- Carries a chain sprocket on the output of a worm gearbox, at the top of a lifting column.
- Datum: the chain's middle plane, x = 0, along the shaft.
- Sprocket: hub from x = -22 to 16, bore 30 mm, 8 mm keyway.
- Gearbox: hollow hub from x = 35 to 175, bore 35 mm, 10 mm keyway. It supports the shaft alone.
- Peak torque 355 N m, both ways; chain pull at that moment 8.2 kN across the shaft at x = 0.
- Both hubs must stay put along the shaft, and the sprocket must come off without opening the gearbox.
- Dusty air, under a guard. 40 a year.

The sprocket overhangs, so I keep it close to the gearbox and turn the shaft from C45 in one piece.

A 42 mm collar fills the gap between the hubs, from x = 16 to 35, and both seat against it. The shaft is 194 mm long and ends 1 mm short of the sprocket and 2 mm short of the gearbox hub. A washer and M10 screw in each end therefore clamp the hub, not the shaft.

At the 30 mm shoulder the pull bends with 8.2 kN x 16 mm = 131 N m, or 49 MPa. Torque adds 67 MPa of shear. Together that is about 125 MPa in the plain section, before notch effects.

The sprocket's key is 32 mm long with 24 mm straight. At peak it presses 23.7 kN on 24 x 4 mm of shaft, 247 MPa. That is below C45's yield of about 300 MPa, but it is the shaft's most heavily loaded spot.

The model, in CadQuery:

```python
"""Drive shaft, drawn along z: z = 0 is its sprocket end, at the brief's x = -21, and +z is the brief's +x."""

import cadquery as cq

PITCH = {3: 0.5, 4: 0.7, 5: 0.8, 6: 1, 8: 1.25, 10: 1.5, 12: 1.75, 16: 2, 20: 2.5}  # ISO 261 coarse
CORE = {3: 2.5, 4: 3.3, 5: 4.2, 6: 5, 8: 6.8, 10: 8.5, 12: 10.2, 16: 14}
LEAD_IN = 0.5  # at 45 degrees on turned edges

gearbox_x = 105
gearbox_hub = 140
gearbox_bore = 35
sprocket_bore = 30
sprocket_from = -22
sprocket_to = 16
shaft_x = sprocket_from + 1
shaft_l = 194
shaft_outside = [(sprocket_bore - 0.02, sprocket_to - shaft_x), (42, gearbox_x - gearbox_hub / 2 - shaft_x), (gearbox_bore - 0.02, shaft_l)]
shaft_keys = [(8, 7, 32, 4, 18), (10, 8, 70, 5, gearbox_x - shaft_x)]  # DIN 6885: width, height, length, depth, middle


def tapped(body, face, d, depth):
    """Blind threads, drilled three pitches deeper."""
    body = body.faces(face).workplane(origin=(0, 0, 0)).hole(d, depth)
    return body.faces(face).workplane(origin=(0, 0, 0)).hole(CORE[d], depth + 3 * PITCH[d])


(sprocket_d, collar_from), (collar_d, collar_to), (gearbox_d, _) = shaft_outside

result = (
    cq.Workplane("XZ")
    .polyline([
        (0, 0),
        (sprocket_d / 2 - LEAD_IN, 0),
        (sprocket_d / 2, LEAD_IN),
        (sprocket_d / 2, collar_from),
        (collar_d / 2 - LEAD_IN, collar_from),
        (collar_d / 2, collar_from + LEAD_IN),
        (collar_d / 2, collar_to - LEAD_IN),
        (collar_d / 2 - LEAD_IN, collar_to),
        (gearbox_d / 2, collar_to),
        (gearbox_d / 2, shaft_l - LEAD_IN),
        (gearbox_d / 2 - LEAD_IN, shaft_l),
        (0, shaft_l),
    ])
    .close()
    .revolve(360, (0, 0), (0, 1))
)

for (width, _, length, depth, middle), d in zip(shaft_keys, (sprocket_bore, gearbox_bore)):
    keyway = cq.Workplane("XZ", origin=(0, d / 2, middle)).slot2D(length, width, 90).extrude(depth)
    result = result.cut(keyway)

for end in ("<Z", ">Z"):
    result = tapped(result, end, 10, 18)
```
